On the 1 mm steel shaft of a small servo motor goes a pinion, which drives an acetal wheel of 35 teeth: module 0.3, pressure angle 25 degrees, shift -0.25, centre distance 6.6 mm, ratio 35:9.

With the motor's face as z = 0, the wheel's teeth lie at z 3.5 to 5.85 and float 0.1 mm either way. The shaft ends at z 5.85. A fixed part comes up to z 1, and the roof is at z 6.1. Inside the motor, the shaft's other end stands on the can's closed floor, 1 mm thick. The motor must not be pulled apart or bent when the pinion is fitted.

At stall the shaft gives 10.2 mN m; free, it reaches 21,700 rpm and reverses constantly. The gears are greased. We build 10,000 servos a year.

The ratio asks for nine teeth, which is few, so a shift of +0.25 thickens their roots and matches the wheel. At a pitch radius of 1.35 mm the stall force is 0.0102 / 0.00135 = 7.6 N. That is light work for brass, which is easy to turn and hob this small and runs well against acetal.

A key or screw has no place on a 1 mm shaft, so the pinion is pressed on. Its bore is 0.985 mm, sized with a round broach, and the teeth are hobbed on that hole so that they run true to it at speed. Between bore and tooth roots, 0.56 mm of brass remains.

It is 3 mm long and ends flush with the shaft, from z 2.85 to 5.85. That covers the wheel's face and gives more length to grip. A 0.2 mm chamfer at the lower end of the bore starts it straight, and a flat ram stops on the shaft's end. The brass yields a little and grips the shaft with about 250 MPa; over 8.8 mm² of bore, at a friction of 0.1, the ram needs some 220 N. The motor's bearings must not carry that, so the can stands on a flat anvil that backs the middle of its floor, under the shaft.

The model, in CadQuery:

```python
"""Motor pinion. It goes on chamfer first, under a flat ram that stops on the shaft's end.

Here z = 0 is the pinion's lower end, which lies 2.85 above the motor's face.
"""

from math import acos, atan2, cos, degrees, hypot, pi, radians, sin, tan
import cadquery as cq

LIP_CHAMFER = 0.2


class Gear:
    """Involute spur teeth that stand from height z over a face width, thinned by their backlash."""

    def __init__(self, module, teeth, shift, z, face, addendum=1, backlash=0.008):
        self.module = module
        self.teeth = teeth
        self.shift = shift
        self.z = z
        self.face = face
        self.addendum = addendum
        self.backlash = backlash

    @property
    def tip_r(self):
        return self.module * (self.teeth / 2 + self.addendum + self.shift)

    @property
    def root_r(self):
        return self.module * (self.teeth / 2 - 1.25 + self.shift)


PRESSURE_ANGLE = 25
FIRST_SHIFT = 0.25
PINION_ADDENDUM = 0.95
MOTOR_PINION = Gear(0.3, 9, FIRST_SHIFT, 21.85, 3, PINION_ADDENDUM, backlash=0.015)  # 21.85 is its height above the servo's underside, which the model here does not use
MOTOR_SHAFT_D = 1
MOTOR_SHAFT_PRESS = 0.015


def polar(radius, angle):
    return radius * cos(radians(angle)), radius * sin(radians(angle))


def tooth_flank(gear):
    """Radius and half angle of five points on one involute flank, from the round root to the tip."""
    pitch_r, pressure = gear.module * gear.teeth / 2, radians(PRESSURE_ANGLE)
    base_r = pitch_r * cos(pressure)
    half = (pi / 2 + 2 * gear.shift * tan(pressure)) / gear.teeth - gear.backlash / (2 * pitch_r) + tan(pressure) - pressure
    first, last = (tan(acos(base_r / r)) for r in (max(base_r, gear.root_r + gear.module / 4), gear.tip_r))
    rolls = [first + (last - first) * k / 4 for k in range(5)]
    return [(base_r * hypot(1, roll), degrees(half - roll + atan2(roll, 1))) for roll in rolls]


def toothed(gear):
    """The outline of a gear, with its first tooth on +x."""
    flank, pitch = tooth_flank(gear), 360 / gear.teeth
    outline = cq.Workplane("XY").moveTo(*polar(flank[0][0], -flank[0][1]))
    for k in range(gear.teeth):
        turn = k * pitch
        rise, fall, next_rise = (
            [polar(r, angle + side * half) for r, half in flank]
            for angle, side in ((turn, -1), (turn, 1), (turn + pitch, -1))
        )
        outline = (
            outline
            .threePointArc(rise[1], rise[2])
            .threePointArc(rise[3], rise[4])
            .threePointArc(polar(gear.tip_r, turn), fall[4])
            .threePointArc(fall[3], fall[2])
            .threePointArc(fall[1], fall[0])
            .threePointArc(polar(gear.root_r, turn + pitch / 2), next_rise[0])
        )
    return outline.close()


bore = (MOTOR_SHAFT_D - MOTOR_SHAFT_PRESS) / 2
pinion = (
    toothed(MOTOR_PINION)
    .moveTo(0, 0)
    .circle(bore)
    .extrude(MOTOR_PINION.face)
    .faces("<Z")
    .edges(cq.selectors.NearestToPointSelector((0, 0, 0)))
    .chamfer(LIP_CHAMFER)
)

result = pinion
```
